We need 200,000 hubs a year for the two driven wheels of a small floor toy. Positions are from the wheel's mid-plane, outwards positive.

- Tyre: soft TPE, 28 mm outside, 4.5 mm wide. Its bore is 22.4 mm, with a groove 23.4 mm in diameter and 1.2 mm wide in the middle. It should be stretched by 0.6 mm on the diameter and must not creep off sideways.
- Axle: steel, 2 mm, knurled, coming from the inside and ending at +1.05 mm.
- The gearbox wall stands at -2.95 mm.
- Torque up to 40 mN m when stalled; 55 N downwards when a child leans on the toy.
- The outside is in view and should hide the axle's end.

The stretch sets the seat at 23 mm. A ridge 24 mm in diameter and 1.2 mm wide fills the tyre's groove and keeps it from walking off. The mould parts on that ridge, so its line is hidden under the tyre.

A solid ABS disc 4.5 mm thick would cool slowly and sink, so the inner side is hollowed. That leaves a rim of 1.4 mm, an outer web of 1.5 mm and a central boss of 4.2 mm. The closed web faces outwards and covers the axle.

The blind bore is 1.98 mm, for a press on the knurl. It takes 3.3 mm of the axle and leaves 1.2 mm in front of it. Stall torque is 40 N at the axle's surface, which the knurl carries by biting into the boss. A sharp mouth would be 0.02 mm narrower than the axle, and the knurl could shave it. A 0.3 mm chamfer therefore opens the mouth to 2.58 mm and leads the axle in, which leaves 3 mm of straight bore to grip it.

The model, in CadQuery:

```python
"""Wheel hub."""

import cadquery as cq

DRAFT = 1
BOSS_D = 4.2
PRESS = 0.02  # on the diameter, for pins and shafts that are knurled, or shut in between two blind holes
LEAD_IN = 0.3  # the chamfer on a bore that a shaft is pressed into
WHEEL_X = 25.15
WHEEL_W = 4.5
HUB_D = 23
HUB_RIDGE = 0.5
AXLE_D = 2
AXLE_FROM = 7.6
AXLE_L = 18.6


def make_wheel_hub():
    half = WHEEL_W / 2
    base = cq.Workplane("XY", origin=(0, 0, -half))
    hub = base.circle(HUB_D / 2).extrude(WHEEL_W)
    hub = hub.union(cq.Workplane("XY").circle(HUB_D / 2 + HUB_RIDGE).extrude(0.6, both=True))  # it keeps the tyre on

    boss = base.circle(BOSS_D / 2).extrude(WHEEL_W, taper=-DRAFT)
    pocket = base.circle((HUB_D - 2.8) / 2).extrude(WHEEL_W - 1.5, taper=DRAFT).cut(boss)
    bore = base.circle((AXLE_D - PRESS) / 2).extrude(AXLE_FROM + AXLE_L - WHEEL_X + half)
    hub = hub.cut(pocket).cut(bore)

    return hub.faces("<Z").edges(cq.selectors.RadiusNthSelector(0)).chamfer(LEAD_IN)


result = make_wheel_hub()
```
